Two identical servo motors in a robot's elbow each drive a large gear, and each needs a pinion on its shaft.

Distances are from the motor's flange along the shaft. The shaft is 24 across, has a collar at 17 and ends at 58, with an M8 thread in its end and an 8 × 7 × 28 key. The large gears have module 2, 114 teeth and a 20° pressure angle, at a centre distance of 155. One gear's teeth lie from 41 to 58, the other's from 19 to 36.

Motor torque is 11.5 N m rated and 28.7 N m peak, at up to 4,000 rpm, in grease. The motor goes in with its pinion on, through a 110 mm opening. Nothing may be pressed on over the motor's bearings. 400 pinions a year.

The centre distance fixes the teeth: 2 × 155 / 2 − 114 = 41. The tips then measure 86 across and pass the 110 opening.

The two large gears lie at different depths, and one pinion serves both by being turned round. It is 42 long, from the collar to 1 mm past the shaft's end, with teeth 19 wide at one end only. Fitted one way the teeth cover 40 to 59, the other way 17 to 36, so each large gear is met over its full 17 mm. One part number halves the set-ups and the spares.

The hub is 42 across, which leaves 5.7 mm over the keyway. The pinion slides on its key, and an end screw with a washer clamps it to the collar, so no press force reaches the bearings.

Peak tooth force is 28.7 / 0.041 = 700 N. The blank is turned, broached and hobbed in 16MnCr5, then case-hardened for wear and ground in its bore.

CAD program (CadQuery, mm):

```python
"""Wrist pinion, along z from its toothed end. That end lies 59 from the motor's flange on one motor, and 17 on the other."""

import math
import cadquery as cq

BREAK = 0.5  # chamfer on a machined edge that a hand meets


def polar(radius, angle):
    return radius * math.cos(math.radians(angle)), radius * math.sin(math.radians(angle))


key_wide, key_high, key_sunk = 8, 7, 4  # DIN 6885
shaft = 24
module, teeth = 2, 41
BACKLASH = 0.1
tip = module * (teeth + 2)
gear_end = 19
hub, hub_end = 42, 42


def half_tooth(module, teeth, radius, backlash):
    """Half the angle of a 20 degree involute tooth at that radius."""
    involute = lambda a: math.tan(a) - a
    base = module * teeth / 2 * math.cos(math.radians(20))
    return (math.pi * module / 2 - backlash) / (module * teeth) + involute(math.radians(20)) - involute(math.acos(min(1, base / radius)))


def tooth_gaps(z0, z1):
    """The ring that a hob takes away."""
    radii = [module * (teeth / 2 + h) for h in (-1.25, -0.1, 1.02)]
    (r0, a0), (r1, a1), (r2, a2) = [(r, math.degrees(half_tooth(module, teeth, r, BACKLASH))) for r in radii]
    ring = cq.Workplane("XY", origin=(0, 0, z0)).circle(tip / 2 + module).moveTo(*polar(r0, -a0))
    for k in range(teeth):
        middle = 360 * k / teeth  # the first tooth stands on +x
        if k:
            ring = ring.lineTo(*polar(r0, middle - a0))
        ring = (
            ring.threePointArc(polar(r1, middle - a1), polar(r2, middle - a2))
            .lineTo(*polar(r2, middle + a2))
            .threePointArc(polar(r1, middle + a1), polar(r0, middle + a0))
        )
    return ring.close().extrude(z1 - z0)


# A turned profile with its outside corners chamfered
profile = [
    (shaft / 2 + BREAK, 0),
    (tip / 2 - BREAK, 0),
    (tip / 2, BREAK),
    (tip / 2, gear_end - BREAK),
    (tip / 2 - BREAK, gear_end),
    (hub / 2, gear_end),
    (hub / 2, hub_end - BREAK),
    (hub / 2 - BREAK, hub_end),
    (shaft / 2 + BREAK, hub_end),
    (shaft / 2, hub_end - BREAK),
    (shaft / 2, BREAK),
]
wheel = cq.Workplane("XZ").polyline(profile).close().revolve(360, (0, 0), (0, 1))

# The keyway in a hub along z, on its +x side
keyway_top = shaft / 2 - key_sunk + key_high + 0.3
keyway = cq.Workplane("XY").box(keyway_top, key_wide, hub_end, centered=(False, True, False))

result = wheel.cut(tooth_gaps(0, gear_end)).cut(keyway)
```
